- One of a pair of bars that swing a robot's fingertip in and out. The two bars of a pair lie on either side of the finger and share its pins.
- Datum: the palm pivot. The fingertip pivot is 47 mm along the bar, and the drive pin is 21 mm along.
- Pins: hardened dowels, 3 mm at both pivots and 4 mm at the drive. They must be fixed in the bars, because they turn in the palm, the tip and the drive toggle.
- A parallel bar, 7 mm wide, swings alongside. Its centre line comes within 8.4 mm of this one's.
- Load per bar: 145 N across it at the tip pivot, for a second at a time, reacted at the other two pins.
- Four per arm, 1,200 a year.

The bar works as a lever, and its weak point is the drive hole. There the moment is 145 × (47 - 21) = 3,770 N mm. A bar 7 mm wide and 3 mm thick, less the 4 mm hole, has a section modulus of 20 mm³, so the stress is 189 MPa. 6061-T6 yields at about 275 MPa. The 7 mm width leaves 1.4 mm to the neighbouring bar at full swing.

The shape is a plain bar with round ends, 54 mm long, laser-cut from 3 mm plate. The laser doesn't make the pin holes. They are drilled and reamed in a jig, because both bars of a pair need the same centres or the finger will bind.

The holes are 0.03 mm under the pin size, 2.97 and 3.97 mm, so the dowels press in and need no clips. A small countersink on each hole starts the pin straight.

The part in FreeCAD (millimetres):

```python
"""Outer finger link."""

import FreeCAD as App
import Part
from FreeCAD import Vector

THIN_T = 3
TIGHT = 0.03  # of a pin, a rod or a bush in its hole
EDGE = 0.3
FINGER_LINK = 47
FINGER_MID = 21
FINGER_LINK_W = 7
PIN_D = 3
LOAD_PIN_D = 4
Z = Vector(0, 0, 1)


def holes(d, spots, top, mouth):
    """Reamed holes down through a plate that lies between z = 0 and top."""
    return [(d, Vector(x, y, top), top, mouth) for x, y in spots]


def cut(piece, bores):
    """Sinks these holes into the piece."""
    for d, at, depth, mouth in bores:
        piece = piece.cut(Part.makeCylinder(d / 2, depth, at, -Z))
        piece = piece.cut(Part.makeCone(mouth / 2, d / 2, (mouth - d) / 2, at, -Z))
    return piece


INNER_LINK_HOLES = holes(PIN_D - TIGHT, [(0, 0), (FINGER_LINK, 0)], THIN_T, PIN_D + 2 * EDGE)
OUTER_LINK_HOLES = INNER_LINK_HOLES + holes(LOAD_PIN_D - TIGHT, [(FINGER_MID, 0)], THIN_T, LOAD_PIN_D + 2 * EDGE)


def bar_outline(length, width):
    r = width / 2
    return Part.Face(Part.Wire([
        Part.LineSegment(Vector(0, -r, 0), Vector(length, -r, 0)).toShape(),
        Part.Arc(Vector(length, -r, 0), Vector(length + r, 0, 0), Vector(length, r, 0)).toShape(),
        Part.LineSegment(Vector(length, r, 0), Vector(0, r, 0)).toShape(),
        Part.Arc(Vector(0, r, 0), Vector(-r, 0, 0), Vector(0, -r, 0)).toShape(),
    ]))


outline = bar_outline(FINGER_LINK, FINGER_LINK_W)
t = THIN_T
bores = OUTER_LINK_HOLES

piece = outline.extrude(Z * t)
piece = cut(piece, bores)

result = piece
Part.show(result)
```
